Each of the robot's four castors needs a mount that also keeps the dust it throws up away from the electronics. Heights are from the floor, plan positions from the swivel axis, with y toward the robot's rim.
- Chassis plate: top at 26 mm, hole of 115 mm on the axis, M6 threads at (0, -65) and (±64, 11.3).
- Castor: top plate 60 x 60 mm, corners rounded to 5 mm, with its upper face at 85 mm, four 6.2 mm holes on 48 x 48 mm. The wheel is 65 x 22 mm, trails 18 mm and swivels all round.
- An electric unit sits above, its underside at 97 mm, with M4 screws at (±36, 0).

In the worst case one castor carries 410 N upward. We need 2,000 a year.

A closed cup does both jobs, and 2,000 a year pays for a die, so it is cast in A380.

The wheel sweeps a radius of about 52 mm: 32.5 + 18 mm, with half its width. The room is therefore 109 mm across at the bottom. Above the wheel's widest sweep it narrows to 86 mm, which still clears the castor's plate. Walls are 3 mm and the roof 4 mm, with 2.5° of draft for the die.

A skirt reaches 5 mm into the chassis hole and centres the cup; it is 114.6 mm across at the deck. Three 5 mm ears take the M6 screws.

Four bosses rise to 95 mm, so the castor's screws get 10 mm of thread instead of the roof's 4. Two more end at 97 mm and carry the unit. All holes are drilled after casting. A flat at the rim is where the gate is trimmed off.

CAD program (OpenSCAD, mm):

```openscad
// Castor cup.

$fn = 96;

CHASSIS_Z = 18;
PLATE_T = 8;
DECK_Z = CHASSIS_Z + PLATE_T;
CASTOR_H = 85;
CASTOR_PITCH = 48;
SIDES = [1, -1];
CASTOR_BOLTS = [for (sx = SIDES, sy = SIDES) [sx * CASTOR_PITCH / 2, sy * CASTOR_PITCH / 2]];
CUP_HOLE = 115;
CUP_BORE = 109;
CUP_NECK = 86;
CUP_KNEES = [42, 58];
CUP_SKIRT = 5;
CUP_WALL = 3;
CUP_ROOF = 4;
CUP_DRAFT = 2.5;
CUP_EAR_R = 65;
CUP_EAR_TURNS = [80, 180, -80];
CUP_EAR_W = 16;
CUP_EAR_T = 5;
CUP_BOSS_H = 10;
UNIT_EARS = 72;
UNIT_Z = 97;
CUP_LAND = [24, 3];  // the gate is trimmed off at this flat
CLEAR_6 = 6.6;
CUP_BOSSES = [for (s = SIDES) [s * UNIT_EARS / 2, 0]];
roof = CASTOR_H + CUP_ROOF;
eps = 0.01;

function unit(v) = v / norm(v);

// Arc of radius r that rounds corner b on the way from a to c.
function rounded(a, b, c, r, steps = 16) =
    let (
        u = unit(a - b),
        v = unit(c - b),
        half = acos(u * v) / 2,
        centre = b + unit(u + v) * r / sin(half),
        from = b + u * r / tan(half) - centre,
        start = atan2(from[1], from[0]),
        sweep = sign(u[1] * v[0] - u[0] * v[1]) * (180 - 2 * half)
    )
    [for (i = [0:steps]) let (t = start + sweep * i / steps) centre + r * [cos(t), sin(t)]];

// Half of the room in which a castor swings, or of the cup round it; z = 0 is the floor.
module cup_section(wall = 0) {
    bottom = DECK_Z - CUP_SKIRT;
    top = CASTOR_H + wall * CUP_ROOF / CUP_WALL;
    wide = [for (z = [bottom, DECK_Z, CUP_KNEES[0] + wall / 4])
        [CUP_BORE / 2 + wall - (z - bottom) * tan(CUP_DRAFT), z]];
    narrow = [for (z = [CUP_KNEES[1] + wall / 4, top])
        [CUP_NECK / 2 + wall + (CASTOR_H - z) * tan(CUP_DRAFT), z]];
    skirt = wall > 0
        ? [[0, bottom], [wide[1][0] - CUP_SKIRT * tan(CUP_DRAFT), bottom], wide[1]]
        : [[0, bottom - eps], [wide[0][0], bottom - eps], wide[0]];
    polygon(concat(
        skirt,
        rounded(wide[1], wide[2], narrow[0], 12 + wall),
        rounded(wide[2], narrow[0], narrow[1], 12 - wall),
        rounded(narrow[0], narrow[1], [0, top], 1.5 + wall / 2),
        [[0, top]]
    ));
}

module ear() {
    hull()
        for (y = [CUP_EAR_R - CUP_EAR_W, CUP_EAR_R])
            translate([0, y, DECK_Z])
                cylinder(h = CUP_EAR_T, r1 = CUP_EAR_W / 2, r2 = CUP_EAR_W / 2 - CUP_EAR_T * tan(CUP_DRAFT));
}

// A drafted boss on the roof, with a fillet round its foot.
module boss(d, top) {
    h = top - roof;
    r = d + 0.5;
    foot = r + h * tan(CUP_DRAFT);
    arc = rounded([foot + 5, 0], [foot, 0], [r, h], 1);
    translate([0, 0, roof])
        rotate_extrude()
            polygon(concat([[0, -1], [arc[0][0], -1]], arc, [[r, h], [0, h]]));
}

module holes(points, r) {
    for (p = points)
        translate(p)
            cylinder(h = UNIT_Z + 1, r = r);
}

// A skirt centres it in the chassis, three ears hold it; four bosses take the castor's screws, and two a unit's.
module cup_casting() {
    difference() {
        union() {
            rotate_extrude($fn = 240)
                cup_section(CUP_WALL);
            for (turn = CUP_EAR_TURNS)
                rotate(turn)
                    ear();
            translate([-CUP_LAND[0] / 2, 0, DECK_Z])
                cube([CUP_LAND[0], CUP_HOLE / 2, CUP_LAND[1]]);
            for (p = CASTOR_BOLTS)
                translate(p)
                    boss(6, CASTOR_H + CUP_BOSS_H);
            for (p = CUP_BOSSES)
                translate(p)
                    boss(4, UNIT_Z);
        }
        rotate_extrude($fn = 240)
            cup_section();
    }
}

difference() {
    cup_casting();
    holes(CASTOR_BOLTS, 3);
    for (turn = CUP_EAR_TURNS)
        rotate(turn)
            holes([[0, CUP_EAR_R]], CLEAR_6 / 2);
    holes(CUP_BOSSES, 2);
}
```
